We want a hold-down that pins work flat on the bench: drop it in a hole, hit it with a mallet, and it stays; tap it and it lets go.

The hole is 25.4 mm in diameter through dry oak, with a 2 mm chamfer at the top. It guides for 50 mm below that, then opens to 32 mm. Count on a friction of no more than 0.4. Work is up to 120 mm thick, and the tool should press about 90 mm from the hole's centre with 1 kN. There is 600 mm free below the bench top. The jobbing shop can bend bar but not forge it. Sixty a year.

An off-centre load cocks a loose stem so that it bites at the top and bottom of the hole. It locks when friction exceeds 50 / (2 x reach).

I bend one 24 mm mild steel bar through a half turn at 43 mm radius; the inside radius, 31 mm, is more than one diameter. The bend goes 4 degrees further, because the stem tilts about 1.6 degrees in its hole and would otherwise bring the heel down at 76 mm. The toe now bears first, at 92 mm, and locks from a friction of 0.27.

The stem runs 200 mm below the bench top, so 80 mm still enters the hole under 120 mm work. Above, 55 mm of straight leaves 86 mm of height under the bend. At 1 kN the bar sees 92,000 / 1,357 = 68 MPa. Hot-rolled bar keeps its dark, rough scale, since oil or paint would spoil the grip.

CAD program (CadQuery, mm):

```python
"""Tall crook."""

from math import cos, radians, sin
import cadquery as cq

STEM_D, STEM_CHAMFER, CROOK_R = 24, 2, 43
TOE_IN = 4  # a crook is bent so far past the half turn that its toe bears, 93 out; it then locks at a friction of 0.27
TALL_CROOK = (200, 55)


def hooked_bar(d, edge, below, above, radius, angle, back):
    """A round bar that rises along z, bends toward +x and runs back; the bend is an angle and the straight after it."""
    half, end = radians(180 - angle / 2), radians(180 - angle)
    path = (
        cq.Workplane("XZ")
        .moveTo(0, -below)
        .lineTo(0, above)
        .threePointArc(
            (radius + radius * cos(half), above + radius * sin(half)),
            (radius + radius * cos(end), above + radius * sin(end)),
        )
        .polarLine(back, 90 - angle)
    )
    return (
        cq.Workplane("XY", origin=(0, 0, -below))
        .circle(d / 2)
        .sweep(path)
        .faces("%PLANE")
        .edges()
        .chamfer(edge)
    )


def crook_sizes(below, above):
    """The short leg ends with its toe on the bench top."""
    back = (above - (CROOK_R + STEM_D / 2 - STEM_CHAMFER) * sin(radians(TOE_IN))) / cos(radians(TOE_IN))
    return STEM_D, STEM_CHAMFER, below, above, CROOK_R, 180 + TOE_IN, back


result = hooked_bar(*crook_sizes(*TALL_CROOK))
```
